This is the underside of the left slope of a drone's inverted-V tail.

Measure along the slope from its upper end, and back from the leading edge.

- The panel is 1,067 mm long and 235 mm from front to rear. Its section is symmetrical and 33 mm thick, and its sides run straight from 54 mm back to a 3 mm trailing edge.
- An upper skin meets this one at mid-thickness. Ribs inside, centred at 1.5, 167, 601.5 and 1,036 mm, are glued to both.
- Two control surfaces, each 430 mm long, hang between the last three ribs. Their hinge is 180 mm back and their nose radius is 6 mm. Ahead of each, a 2 mm web stands between the skins from rib to rib, its front face 10.7 mm ahead of the hinge, and is glued to both.
- Two flat servo hatches, 124 × 101 mm, must lie flush. They begin 284 and 719 mm along, 63 mm back. Behind the edge of each opening a frame, 6 mm thick and 136 × 113 mm outside, is glued to this skin.
- Air pressure is about 1 kPa.
- Sun and rain.

The need is 40 a year.

Pressure of 1 kPa between glued ribs and webs asks little, so the skin is 1.2 mm ASA, which bears sunlight. It is vacuum-formed. Ending at mid-thickness, it has no undercut at the leading edge and lifts straight off its tool. It stops 0.09 mm short of that plane, for glue.

One notch, 866 mm long, takes both control surfaces. Its front edge lies 8.4 mm ahead of the hinge, 2.5 mm clear of the turning nose. The trailing edge remains only beyond the outer hinge ribs.

The two hatch openings are 125 × 102 mm, 0.5 mm larger than the hatches on every side, with 5 mm corners. They lie wholly in the straight part of the section, so a flat hatch sits flush. Only about 7.5 mm of skin is left between each opening and the notch. That strip is weak until the skin is bonded to the frame and the web behind it, so the skin needs care in trimming.

The part in build123d (millimetres):

```python
"""Tail lower skin left.

x runs down the slope from the upper end at -1145, and y aft from the leading edge at 1870. z = 0 is mid-thickness, and the skin lies under it.
"""

import math
from bisect import bisect
from functools import cache
from itertools import accumulate
from build123d import *

SPLIT = 0.09  # half the glue line between two halves of a formed skin
WING_WALL, EDGE = 1.2, 1.5  # EDGE: half the thickness of a trailing edge
TRAILING_BEND = (3.5, 5)  # a skin curls into the trailing edge: how far ahead it begins, and its radius
OUTER = ((0, 6, 494, 0.092, 0.03), (2040, 102, 398, 0.092, 0.03))
TAIL = ((-1145, 1870, 2105, 0.064, 0.064), (-78, 1870, 2105, 0.064, 0.064))
OUTER_FOIL = ((0.32, 0.75), (0.15, 0.25))
TAIL_FOIL = ((0.19, 0.23),) * 2
RIB = 3
SURFACE_PITCH = 434.5
HINGE_AHEAD, HINGE_GAP = 55, 2.5  # from the trailing edge to the hinge; from the surface's nose to the skin
AILERON_X, RUDDER_X = 1141, -978  # the first of three hinge ribs
HATCH_X = (-100, 24)
HATCH_LONG = 101
WINGS = {  # rows, section, first hinge rib, from the hinge to the hatch, and two values not used here
    "aileron": (OUTER, OUTER_FOIL, AILERON_X, 60, 34, 20),
    "ruddervator": (TAIL, TAIL_FOIL, RUDDER_X, 17, 0, 25),
}


def sin(degrees):
    return math.sin(math.radians(degrees))


def cos(degrees):
    return math.cos(math.radians(degrees))


def tan(degrees):
    return math.tan(math.radians(degrees))


def solve(rises, low, high):
    """Where a rising function passes 0."""
    for _ in range(30):
        low, high = (low, (low + high) / 2) if rises((low + high) / 2) > 0 else ((low + high) / 2, high)
    return (low + high) / 2


@cache
def fairing(rows):
    """How far each row lies along the body, and how its sizes change there without overshooting."""
    steps = [math.hypot(b[0] - a[0], max(abs(v - u) for u, v in zip(a[1:4], b[1:4]))) for a, b in zip(rows, rows[1:])]
    rates = [[(v - u) / h for u, v in zip(a, b)] for a, b, h in zip(rows, rows[1:], steps)]
    inner = [[2 * p * q / (p + q) if p * q > 0 else 0 for p, q in zip(a, b)] for a, b in zip(rates, rates[1:])]
    return [0, *accumulate(steps)], [rates[0], *inner, rates[-1]]


def row_along(rows, s):
    run, slopes = fairing(rows)
    k = min(max(bisect(run, s) - 1, 0), len(rows) - 2)
    h = run[k + 1] - run[k]
    t = (s - run[k]) / h
    return [(1 + 2 * t) * (1 - t) ** 2 * a + t * (1 - t) ** 2 * h * p + t * t * (3 - 2 * t) * b + t * t * (t - 1) * h * q
            for a, b, p, q in zip(rows[k], rows[k + 1], slopes[k], slopes[k + 1])]


@cache
def run_to(rows, y):
    return solve(lambda s: row_along(rows, s)[0] - y, -12, fairing(rows)[0][-1] + 20)


@cache
def station(rows, y):
    """The faired row at y."""
    return row_along(rows, run_to(rows, y))


def stations(rows, start, end, pitch):
    """Evenly spaced places from start to end: a loft through uneven sections bulges."""
    a, b = run_to(rows, start), run_to(rows, end)
    count = max(round((b - a) / pitch), 2)
    return [start, *(row_along(rows, a + (b - a) * k / count)[0] for k in range(1, count)), end]


def block(x0, x1, y0, y1, z0, z1):
    return Solid.make_box(x1 - x0, y1 - y0, z1 - z0, Plane((x0, y0, z0)))


def flank(row, foil, side, u):
    """Height of a wing's upper (side 1) or lower (-1) surface at the part u of its chord: an elliptic nose, a parabola, a straight flank."""
    crest, straight = foil[side < 0]
    rise = row[3 + (side < 0)] * (row[2] - row[1])
    if u < crest:
        return side * (EDGE + rise) * math.sqrt(max(1 - (1 - u / crest) ** 2, 0))
    bend = 1 / ((straight - crest) * (2 - straight - crest))
    return side * (EDGE + rise * (1 - bend * (u - crest) ** 2 if u < straight else 2 * bend * (straight - crest) * (1 - u)))


def foil_point(row, foil, side, u, depth=0.0):
    """The point depth under a wing's surface."""
    chord, a, b = row[2] - row[1], max(u - 1e-4, 0), u + 1e-4
    way = Vector(0, (b - a) * chord, flank(row, foil, side, b) - flank(row, foil, side, a)).normalized() if u else Vector(0, 0, side)
    return Vector(row[0], row[1] + u * chord, flank(row, foil, side, u)) + Vector(0, way.Z, -way.Y) * (side * depth)


def foil_side(row, foil, side, depth=0.0, blunt=0.0):
    """One surface of a wing's section, from the nose to blunt before the trailing edge: a curve and a straight."""
    straight = foil[side < 0][1]
    points = [foil_point(row, foil, side, straight * (k / 14) ** 2, depth) for k in range(15)]
    end = foil_point(row, foil, side, 1 - blunt / (row[2] - row[1]), depth)
    ways = [Vector(0, 0, side) * abs(points[1].Z), (end - points[-1]).normalized() * (straight * (row[2] - row[1]) / 7)]
    return [Edge.make_spline(points, ways, parameters=list(range(15)), scale=False), Edge.make_line(points[-1], end)]


def half_wire(row, foil, side, depth, past):
    """Half of a wing's section, carried on past the chord with draft; the skin is bent round at the trailing edge."""
    curve, straight = foil_side(row, foil, side, depth, TRAILING_BEND[0])
    end, way, r = straight @ 1, straight % 1, TRAILING_BEND[1] - depth
    nose, tail = curve @ 0, end + Vector(0, way.Z, -way.Y) * (side * r) + Vector(0, cos(4), side * sin(4)) * r
    edges, deep = [curve, straight, Edge.make_tangent_arc(end, way, tail)], past + TRAILING_BEND[1]
    corners = [tail, Vector(row[0], tail.Y + deep * tan(3), -side * deep), Vector(row[0], nose.Y - deep * tan(3), -side * deep), nose]
    return Wire([*edges, *(Edge.make_line(a, b) for a, b in zip(corners, corners[1:]))])


def panel_rows(rows, past=0.0):
    ends = rows[0][0] - past, rows[-1][0] + past
    return [station(rows, x) for x in (ends if len(rows) == 2 else stations(rows, *ends, 100))]


@cache
def panel_half(rows, foil, side, depth=0.0, past=1.0, skirt=0.0):
    """Half of a wing panel as a solid that runs past the chord and past its ends."""
    return Solid.make_loft([half_wire(row, foil, side, depth, past + skirt) for row in panel_rows(rows, past)], ruled=len(rows) == 2)


def prism(face, way, length):
    return Solid.extrude(face, Vector(way) * length)


def polygon(points, radius=0.0):
    """A flat face with rounded corners."""
    face = Face(Wire.make_polygon([Vector(p) for p in points]))
    face = face if face.normal_at().Z >= 0 else -face
    return face.fillet_2d(radius, face.vertices()) if radius else face


def spot(place, *point):
    return (place * Pos(*point)).position


def bearing(place, *way):
    return spot(place, *way) - place.position


def wing_skin(rows, foil, side, cuts=()):
    """The upper (1) or lower (-1) skin of a panel, less openings that go through along z."""
    with BuildPart() as part:
        add(panel_half(rows, foil, side))
        add(panel_half(rows, foil, side, WING_WALL, 2), mode=Mode.SUBTRACT)
        add(block(rows[0][0], rows[-1][0], -100, 2200, *sorted((side * SPLIT, side * 100))), mode=Mode.INTERSECT)
        for cut in cuts:
            add(prism(cut, (0, 0, side), 100), mode=Mode.SUBTRACT)
    return part.part


def hinge_point(kind, x):
    rows, foil = WINGS[kind][:2]
    row = station(rows, x)
    u = 1 - HINGE_AHEAD / (row[2] - row[1])
    return Vector(x, row[2] - HINGE_AHEAD, (flank(row, foil, 1, u) + flank(row, foil, -1, u)) / 2)


@cache
def servo_station(kind, k):
    """The place under the middle of the k-th surface's hinge, on the flat underside: x along the hinge, y aft, z up; and the hinge's height over it."""
    rows, foil, first = WINGS[kind][:3]
    x = first + (k + 0.5) * SURFACE_PITCH
    hinge, row = hinge_point(kind, x), station(rows, x)
    along, below = hinge_point(kind, x + 100) - hinge, foil_point(row, foil, -1, 0.9)
    up = along.cross(below - foil_point(row, foil, -1, 0.5)).normalized()
    high = (hinge - below).dot(up)
    return Plane(hinge - up * high, x_dir=along, z_dir=up).location, high


def surface_sizes(kind):
    """A control surface's nose radius, half of its wedge angle, and the sweep of its hinge."""
    place, high = servo_station(kind, 0)
    return high, math.degrees(math.atan2(high - EDGE, HINGE_AHEAD)), -math.degrees(math.asin(bearing(place, 1, 0, 0).Y))


def hatch_span(kind):
    """The front and the rear edge of a servo hatch."""
    return -WINGS[kind][3] - HATCH_LONG, -WINGS[kind][3]


def surface_notch(kind):
    ends = [hinge_point(kind, WINGS[kind][2] + x) for x in (RIB / 2, 2 * SURFACE_PITCH - RIB / 2)]
    ahead = surface_sizes(kind)[0] + HINGE_GAP
    return polygon([(ends[0].X, ends[0].Y - ahead), (ends[1].X, ends[1].Y - ahead), (ends[1].X, ends[1].Y + 70), (ends[0].X, ends[0].Y + 70)], 3)


def hatch_openings(kind):
    front, rear = hatch_span(kind)
    corners = [(HATCH_X[0] - 0.5, front - 0.5), (HATCH_X[1] + 0.5, front - 0.5), (HATCH_X[1] + 0.5, rear + 0.5), (HATCH_X[0] - 0.5, rear + 0.5)]
    return [polygon([tuple(spot(servo_station(kind, k)[0], *corner))[:2] for corner in corners], 5) for k in (0, 1)]


@cache
def make_tail_lower_skin_left():
    return wing_skin(TAIL, TAIL_FOIL, -1, [surface_notch("ruddervator"), *hatch_openings("ruddervator")])


result = make_tail_lower_skin_left()
```
